Inside a robot's elbow, a 100 W motor has to be held so that its belt can be fitted and tensioned. Datum: the motor's axis; x points to the driven pulley, 33.4 mm away.

- Motor: 40 mm square, pilot 30 mm, two M4 on a 46 mm circle at 45° and 225°.
- Housing: a seat with two M3 threads at x 59.4, y ±12. Its pocket is 42 mm wide, ends at x 64.9 and has 10 mm corners. Between the threads, at x 59.9, y 0, an M4 screw holds an 8 mm earth terminal on the same seat.
- On the driven pulley's axis, a fixed-length sleeve of 18 mm passes through this part, full of cables. It turns with the robot's forearm, so nothing may rub on it. They must come free once the part is drawn back off the sleeve.
- An M4 standoff for a cable tie screws in at x 46.4, y −13.5.

The motor must move 2 mm towards the pulley to enter the belt. Both belt strands together pull up to 200 N, 13 mm ahead of the motor's face. Dry bay; 300 a year.

Everything here lies in one plane, so a flat plate does it: 5052-H32, 4.76 mm thick, laser cut. Only the motor's 30 mm pilot is bored, for its fit, and the standoff's hole tapped.

The plate is a fork, 41 mm wide. A slot 19 mm wide surrounds the sleeve, with length for the 2 mm of travel. From there a 13 mm throat runs out through the end. Once the plate is off the sleeve, the cables leave through it. A closed hole would trap them. The throat also clears the earth terminal, by 2.5 mm a side.

The two screw slots are open at the end too, and reach 2 mm past the screws' working place. The fork's corners are rounded 10 mm to fit the pocket.

Beside the sleeve two legs of 11 mm remain. The belt pulls about 11 mm off the plate's middle: 200 × 11 / (2 × 11 × 4.76² / 6) = 26 MPa, far below yield.

The part in build123d (millimetres):

```python
"""J4 motor plate."""

import math
from collections import namedtuple
from functools import cache
from build123d import *

J4_OFFSET = 20  # from the elbow joint's axis, where the housing's places are counted from, up to the driven pulley's
THICK = 4.76
PITCH = {2: 0.4, 2.5: 0.45, 3: 0.5, 4: 0.7, 5: 0.8, 6: 1, 16: 1.5, 20: 0.75}
CLEAR = {2: 2.4, 2.5: 2.9, 3: 3.4, 4: 4.5, 5: 5.5, 6: 6.6}  # ISO 273 medium
REAM_RUN = 0.5
Motor = namedtuple("Motor", "watts frame corner length brake encoder shaft shaft_l key pilot pilot_h pcd screw screws grams")
MOTOR_100 = Motor(100, 40, 2.5, 94, 27, 20, 8, 16.5, (3, 12), 30, 2.5, 46, 4, 2, 610)  # 0.32 N m, 1.1 peak
PILOT_LEAD = 0.2
Belt = namedtuple("Belt", "pitch width teeth motor gear")  # HTD; teeth of the belt and of its two pulleys
BELT_4 = Belt(3, 6, 54, 22, 40)
PLATE_4_SCREWS, SLEEVE_4 = [(-12, 46), (12, 46)], (18, 16.5, 26, 6.5)  # sleeve: outside, bore, head, depth of its seat
PLATE_4_SLIDE = 2
PLATE_4_THROAT = 13
ELBOW_TIE = (13.5, 33)  # standoff for the cable tie: across (towards the plate's -y) and up from the elbow joint's axis
HATCH_WAY = (-21.5, 21.5, -37, 51.5)


def belt_span(belt):
    """Distance between the pulleys' axes."""
    length, (r1, r2) = belt.pitch * belt.teeth, [n * belt.pitch / math.tau for n in (belt.motor, belt.gear)]
    span = length / 2
    for _ in range(20):
        a = math.asin((r1 - r2) / span)
        span = (length - r1 * (math.pi + 2 * a) - r2 * (math.pi - 2 * a)) / (2 * math.cos(a))
    return span


def circle(pcd, count, start=0, at=(0, 0)):
    return [(at[0] + pcd / 2 * math.cos(t), at[1] + pcd / 2 * math.sin(t)) for t in (math.radians(start + 360 * k / count) for k in range(count))]


MOTOR_4_AT = (0, J4_OFFSET - belt_span(BELT_4))


def rod(start, end, d, end_d=None):
    """A round bar or cone from one point to another."""
    way = Vector(end) - Vector(start)
    at = Plane(start, z_dir=way)
    return Solid.make_cone(d / 2, end_d / 2, way.length, at) if end_d else Solid.make_cylinder(d / 2, way.length, at)


Cut = namedtuple("Cut", "kind name side spots size top floor more")


def spot(side, at, level):
    u, v = at
    return Vector({"X": (level, u, v), "Y": (u, level, v), "Z": (u, v, level)}[side[1]])


def sign(side):
    return 1 if side[0] == "+" else -1


def lead(cut):
    return {"spigot": 0.8, "pilot": PILOT_LEAD}.get(cut.kind, 0.5)


def tapped(name, side, spots, m, top, depth, through=False):
    return Cut("tap", name, side, spots, m, top, top - sign(side) * depth, through)


def tap_drill(m):
    return round(m - PITCH[m], 2)


def drill_shape(side, at, d, top, floor):
    """A blind hole that ends in the drill's point."""
    tip = spot(side, at, floor - sign(side) * 0.3 * d)
    return [rod(spot(side, at, top), spot(side, at, floor), d), Solid.make_cone(d / 2, 0, 0.3 * d, Plane(spot(side, at, floor), z_dir=tip - spot(side, at, floor)))]


def removed(cut):
    """What one cut takes away."""
    side, d, up = cut.side, cut.size, sign(cut.side)
    top = cut.top + up * 0.2
    bar = lambda at, d, a, b, end_d=None: rod(spot(side, at, a), spot(side, at, b), d, end_d)
    if cut.kind in ("face", "pocket"):
        u0, u1, v0, v1 = cut.spots
        wire = Wire.make_polygon([spot(side, at, cut.floor) for at in ((u0, v0), (u1, v0), (u1, v1), (u0, v1))])
        face = Face(wire).fillet_2d(d, Face(wire).vertices()) if d else Face(wire)
        return [Solid.extrude(face, spot(side, (0, 0), top - cut.floor))]
    shapes = []
    for at in cut.spots:
        if cut.kind in ("spigot", "pilot"):
            land = cut.top - up * lead(cut)
            shapes += [bar(at, cut.more, top, cut.floor).cut(bar(at, d, land, cut.floor), bar(at, d, land, top, d - 2 * abs(top - land)))]
        elif cut.kind == "groove":
            shapes += [bar(at, d + cut.more, top, cut.floor).cut(bar(at, d - cut.more, top, cut.floor))]
        elif cut.kind == "seat":
            shapes += [bar(at, d, top, cut.floor), bar(at, d, cut.top - up * 0.5, cut.top, d + 1)]
        elif cut.kind == "mouth":
            shapes += [bar(at, d / 2, cut.top - up * d / 4, top, d + 2 * abs(top - cut.top))]
        elif cut.kind in ("bore", "sink"):
            shapes += [bar(at, d, top, cut.floor)]
        elif cut.more:
            shapes += [bar(at, d, top, cut.floor - up * 0.2)]
        elif cut.kind == "drill":
            shapes += drill_shape(side, at, d, top, cut.floor)
        elif cut.kind == "ream":
            shapes += [bar(at, d, top, cut.floor), *drill_shape(side, at, d - 0.2, cut.floor, cut.floor - up * REAM_RUN)]
        else:
            shapes += [bar(at, d, top, cut.floor), *drill_shape(side, at, tap_drill(d), cut.floor, cut.floor - up * 2 * PITCH[d])]
    return shapes


def machined(blank, cuts):
    with BuildPart() as piece:
        add(blank)
        add([shape for cut in cuts for shape in removed(cut)], mode=Mode.SUBTRACT, clean=False)
    return piece.part


def motor_screws(motor):
    return circle(motor.pcd, motor.screws, 45)


def motor_plate(motor, thickness, box, slots, screw, turn, nose=4.5):
    """Carries a motor by its pilot; slides on its slots to tension the belt."""
    with BuildPart() as plate:
        with BuildSketch() as flat:
            with Locations(((box[0] + box[1]) / 2, 0)):
                Rectangle(box[1] - box[0], box[2])
            fillet(flat.vertices().group_by(Axis.X)[0], 4.5)
            fillet(flat.vertices().group_by(Axis.X)[-1], nose)
            Circle(motor.pilot / 2, mode=Mode.SUBTRACT)
            with Locations(*motor_screws(motor)):
                Circle(CLEAR[motor.screw] / 2, mode=Mode.SUBTRACT)
            with Locations(*slots):
                SlotCenterToCenter(2, CLEAR[screw], turn, mode=Mode.SUBTRACT)
        extrude(amount=thickness)
    return plate.part


PLATE_4_CUTS = [tapped("tie mount", "+Z", [(ELBOW_TIE[1] - MOTOR_4_AT[1], -ELBOW_TIE[0])], 4, THICK, THICK, True)]


def j4_plate_blank():
    """A fork: drawn back off the sleeve, it lets the harness out through its throat."""
    end, sleeve = HATCH_WAY[3] - PLATE_4_SLIDE - 0.2 - MOTOR_4_AT[1], belt_span(BELT_4)
    with BuildPart() as plate:
        add(motor_plate(MOTOR_100, THICK, (-20.5, end, 41), [], 3, 0, nose=10))
        with BuildSketch():
            with Locations((sleeve - 0.5, 0)):
                SlotCenterToCenter(PLATE_4_SLIDE + 1, SLEEVE_4[0] + 1)
            with Locations((end, 0)):
                Rectangle(2 * (end - sleeve), PLATE_4_THROAT)
            for y, z in PLATE_4_SCREWS:
                SlotCenterPoint((end, y), (z - MOTOR_4_AT[1] - PLATE_4_SLIDE, y), CLEAR[3])
        extrude(amount=THICK, mode=Mode.SUBTRACT)
    return plate.part


@cache
def make_j4_motor_plate():
    return machined(j4_plate_blank(), PLATE_4_CUTS)


result = make_j4_motor_plate()
```
